Each of the drone's four legs needs a fitting that holds it under the body. Datum: the point where the leg's axis meets the underside of the bottom plate, with x outward and y along the skid.

The plate is flat and 3 mm thick, with four 4.5 mm holes at x = −10 and 18, y = ±10. The leg is a 20 mm laminate tube of 17 mm bore, running down and outward at 22 degrees from vertical. Its top end lies 19.5 mm down the axis. At 34 mm down it has a 7.1 mm cross hole in the plane of the lean, for a 7 × 25 mm sleeve with an M4 bolt.

A hard landing brings about 80 N up each leg here and about 6 N m of bending. In gusts the payload hangs on the legs and pulls each down with 120 N. There must be no rattle, and a broken leg has to come out from below with the body shut. Spray and fertiliser reach it. 320 a year.

The leaning socket and the flat seat must hold their angle, and 320 a year don't pay for a casting tool. So I mill it from 6061-T6 and anodise it against the spray.

A 28 mm wide block, cut off at 22 degrees, lies on the plate. It has four blind M4 threads, so its screws come from inside and stay put when a leg is changed.

The 20.2 mm socket grips 50.5 mm of leg. It ends on a shoulder round a 17 mm hole, so the whole tube wall stands on metal in a landing. The socket is 25 mm outside, the length of the sleeve, so the cross bolt clamps the sleeve and doesn't crush the tube. The sleeve also carries the downward pull.

The 0.2 mm of play would rattle. A 1.2 mm saw slit on the outer side opens the mouth, and an M3 screw through a lug pinches it shut. The slit stops about 3 mm short of the cross hole.

The part in CadQuery (millimetres):

```python
"""Leg bracket. Its origin is where the leg's axis meets the bottom plate, and its z runs up that axis, 22 degrees from vertical. Its mouth is slit and pinches the leg."""

import math
import cadquery as cq

ARM_Z = 490
PITCH = {2: 0.4, 3: 0.5, 4: 0.7, 5: 0.8, 6: 1}
CLEAR = {2: 2.4, 3: 3.4, 4: 4.5, 6: 6.6}
SLIP = 0.1
TUBE_PLAY = 0.2
LEAD_IN = 0.5
GAP = 42
BOTTOM_T = 3
FLOOR = ARM_Z - GAP / 2
BELLY = FLOOR - BOTTOM_T
SLIT_W = 1.2
PINCH_BORE = 6
LEAN = 22
LEG_D = 20
FOOT_D = 28
SKID_Z = FOOT_D / 2
LEG_START, LEG_L = 12, 456
CRUSH_D = 7
BRACKET_AT = (BELLY - SKID_Z) / math.cos(math.radians(LEAN))
BRACKET_IN, BRACKET_OUT, BRACKET_W, BRACKET_R, BRACKET_H = 16, 26, 28, 4, 21
SOCKET_D, SOCKET_END, BRACKET_BOLT, BRACKET_LUG_H = 25, 70, 34, 11
SAW_D, SAW_END = 50, 53  # the socket's slit runs out in the saw's round
BRACKET_SCREW_X, BRACKET_SCREW_Y, BRACKET_TAP, BRACKET_CORE = (-10, 18), 10, 8.5, 17
CLAMP_LUG = (22, 5)
CLAMP_PINCH_X = 17
CLAMP_SEAT = 4


def polar(r, angle):
    return r * math.cos(math.radians(angle)), r * math.sin(math.radians(angle))


def drilled(at, d, depth):
    return at.circle(d / 2).extrude(-depth, combine=False)


def tapped(at, size, depth):
    """A blind thread, with its core hole three pitches deeper."""
    return drilled(at, size, depth).union(drilled(at, size - PITCH[size], depth + 3 * PITCH[size]))


LEAN_COS, LEAN_SIN = polar(1, LEAN)
LEVEL = cq.Plane(
    origin=(0, 0, 0), xDir=(LEAN_COS, 0, -LEAN_SIN), normal=(LEAN_SIN, 0, LEAN_COS)
)  # in a leg's frame: the floor's directions
BRACKET_HOLES = [(x, side * BRACKET_SCREW_Y) for x in BRACKET_SCREW_X for side in (-1, 1)]
SOCKET_FLOOR, CRUSH_HOLE = LEG_START + LEG_L - BRACKET_AT, CRUSH_D + SLIP
BRACKET_PINCH_Z, SAW_X = BRACKET_LUG_H / 2 - SOCKET_END, (LEG_D + TUBE_PLAY + SAW_D) / 2 - 1


def pinch_hole(at):
    """For an M3 screw across a slit lug, from the side of the socket."""
    return (
        drilled(at, PINCH_BORE, SOCKET_D / 2 - CLAMP_SEAT)
        .union(drilled(at, CLEAR[3], SOCKET_D / 2))
        .union(drilled(at, 3, SOCKET_D))
    )


def clamp(x, half, height):
    """The collar, with straight flanks out to its end (x, half width)."""
    r = SOCKET_D / 2
    tx, ty = polar(r, math.degrees(math.atan2(half, x) + math.acos(r / math.hypot(x, half))))
    return (
        cq.Workplane("XY", origin=(0, 0, -SOCKET_END))
        .moveTo(tx, -ty)
        .lineTo(x, -half)
        .lineTo(x, half)
        .lineTo(tx, ty)
        .threePointArc((-r, 0), (tx, -ty))
        .close()
        .extrude(height)
        .edges("|Z and >X")
        .fillet(BRACKET_R)
    )


bracket = (
    cq.Workplane("XY", origin=(0, 0, -BRACKET_H))
    .center((BRACKET_OUT - BRACKET_IN) / 2, 0)
    .rect(BRACKET_IN + BRACKET_OUT, BRACKET_W)
    .extrude(2 * BRACKET_H)
    .edges("|Z")
    .fillet(BRACKET_R)
)
collar = cq.Workplane("XY", origin=(0, 0, -SOCKET_END)).circle(SOCKET_D / 2).extrude(SOCKET_END - BRACKET_H)
bracket = bracket.union(collar).union(clamp(*CLAMP_LUG, BRACKET_LUG_H))
bracket = bracket.cut(cq.Workplane(LEVEL).rect(4 * BRACKET_OUT, 4 * BRACKET_OUT).extrude(2 * BRACKET_H))

slit = (
    cq.Workplane("XZ")
    .center(SAW_X, -SAW_END - SAW_D / 2)
    .slot2D(2 * SAW_D, SAW_D, 90)
    .extrude(SLIT_W / 2, both=True)
)
bracket = bracket.cut(slit)
bracket = bracket.cut(pinch_hole(cq.Workplane("ZX", origin=(CLAMP_PINCH_X, SOCKET_D / 2, BRACKET_PINCH_Z))))

socket_r = (LEG_D + TUBE_PLAY) / 2
socket = (
    cq.Workplane("XZ")
    .polyline(
        [
            (0, -SOCKET_END),
            (socket_r + LEAD_IN, -SOCKET_END),
            (socket_r, LEAD_IN - SOCKET_END),
            (socket_r, SOCKET_FLOOR),
            (BRACKET_CORE / 2, SOCKET_FLOOR),
            (BRACKET_CORE / 2, SOCKET_END),
            (0, SOCKET_END),
        ]
    )
    .close()
    .revolve(360, (0, 0, 0), (0, 1, 0))
)
bracket = bracket.cut(socket)
bracket = bracket.cut(
    drilled(cq.Workplane("YZ", origin=(SOCKET_D / 2, 0, -BRACKET_BOLT)), CRUSH_HOLE, SOCKET_D)
)
bracket = bracket.cut(tapped(cq.Workplane(LEVEL).pushPoints(BRACKET_HOLES), 4, BRACKET_TAP))

result = bracket
```
